- A guide wheel that presses on the back of a double-sided toothed belt and bends it by about 52°, so that it wraps a larger pulley.
- Datum: the shoulder of its fixed axle, z = 0, axis vertical.
- Axle: brass, 7.94 mm across and 16.1 mm long above the shoulder. A plate closes it off at the top.
- Belt: 2.073 mm pitch, 7.94 wide, centred at z = 4.2, with teeth 0.45 high on this side too.
- The large pulley is so near that only 7 mm of radius is free at the belt.
- Load: belt pull of 34 N at worst. It turns to and fro by less than half a turn.
- It gets no oil. One a year.

A smooth roller would ride on the tips of the belt's outer teeth and wear them, so this wheel has teeth. Twenty fit the room: 12.7 mm across the tips, with round grooves of 1.2 mm.

The belt turns through 52° here, so it presses with 2 × 34 N × sin 26° = 30 N. Acetal on brass runs dry under that, and a ball bearing would not fit inside the teeth round this axle. The blank is turned and its grooves are milled.

The toothed part is 8.4 mm high, just over the belt's width. Above it an 11 mm hub carries on to 15.7 mm. This leaves 0.4 mm under the plate, so the wheel cannot climb off the belt. It also spreads the load over the axle: 30 N on 8 × 15.7 mm is 0.24 MPa on average. The 8 mm bore has 0.06 mm of play, with a small lead-in at the end.

CAD program (build123d, mm):

```python
"""Idler."""

import math
from build123d import *

BREAK = 0.3  # lead-in at the bore's lower end
DECK_T = 3
POST_H, BLOCK_SIDE = 51, 25.4
LOW_Z = 52
MID_Z = LOW_Z + DECK_T + POST_H
TOP_Z = MID_Z + DECK_T + BLOCK_SIDE
BELT_PITCH = 0.0816 * 25.4
BELT_WEB = 0.5
BELT_Z = 122.5
IDLER_TEETH = 20
GROOVE_D = 1.2
GROOVE_DEPTH = 0.7
PULLEY_W = 8.4
PULLEY_Z = BELT_Z - PULLEY_W / 2
IDLER_BORE, IDLER_HUB_D, IDLER_L = 8, 11, TOP_Z - PULLEY_Z - 0.4
ON_BASE = (Align.CENTER, Align.CENTER, Align.MIN)
CUT = Mode.SUBTRACT


def rims(part, radius, *heights):
    """The round edges of that radius at those heights."""
    return [e for e in part.edges().filter_by(GeomType.CIRCLE) if abs(e.radius - radius) < 1e-3 and any(abs(e.arc_center.Z - z) < 1e-3 for z in heights)]


def pitch_radius(teeth):
    return teeth * BELT_PITCH / math.tau


def tip_radius(teeth):
    return pitch_radius(teeth) - BELT_WEB / 2


def groove_radius(teeth):
    return tip_radius(teeth) - GROOVE_DEPTH + GROOVE_D / 2


def toothed(teeth):
    with BuildSketch() as outline:
        Circle(tip_radius(teeth))
        with PolarLocations(groove_radius(teeth), teeth):
            Circle(GROOVE_D / 2, mode=CUT)
    return outline.sketch


with BuildPart() as idler:
    extrude(toothed(IDLER_TEETH), amount=PULLEY_W)
    Cylinder(IDLER_HUB_D / 2, IDLER_L, align=ON_BASE)
    Hole(IDLER_BORE / 2)
    chamfer(rims(idler, IDLER_BORE / 2, 0), BREAK)

result = idler.part
```
